A plush toy's head skin has to be anchored to the hard cup that moves the head. This part is the link between them.
- The cup is a 34 mm cylinder. Datum: the underside of its 40 mm bead; the cylinder runs 20 mm down from there.
- The head skin's neck opening is 35.6 mm across and is sewn to this part.
- A cable tie 2.5 mm wide goes round it, from 2.5 to 5 mm below the bead.
- A child may pull the face with 90 N. The skin must not come off the cup.
- It must take needle and thread, and adhesive on ABS.
- Indoor use, 100,000 a year.

Sewing calls for cloth and the cup calls for glue, so the part is a strip of the toy's own plush fabric, closed to a ring round the cup. It is 0.8 mm thick, which fills the space between the 34 mm cup and the 35.6 mm opening.

The ring is 17.5 mm high, from the bead down, and stops 2.5 mm short of the cup's edge. That gives π × 34 × 17.5 = 1,870 mm² of glue in shear, so a 90 N pull is only 0.05 MPa. If the glue lets go, the tied cloth still has to pass the bead.

A steel-rule die cuts the strip, about 119 mm long and 22.5 mm wide: 109 mm round the ring at mid thickness, and 5 mm at each end for the seam that closes it; 17.5 mm for the ring's height, and 5 mm along the lower edge for the seam to the head skin. The program leaves these allowances out. A straight strip nests without waste and needs no shaping.

The part in FreeCAD (millimetres):

```python
"""Neck band, on the cup's axis. Z counts up from the floor under the toy; the bead's underside is at Z = 135."""

import FreeCAD as App
import Part
from FreeCAD import Vector

PLUSH = 0.8
NECK_BAND = (117.5, 135)
CARRIER_D = 34

z0, z1 = NECK_BAND
foot = Vector(0, 0, z0)

band = Part.makeCylinder(CARRIER_D / 2 + PLUSH, z1 - z0, foot)
band = band.cut(Part.makeCylinder(CARRIER_D / 2, z1 - z0, foot))

result = band
Part.show(result)
```
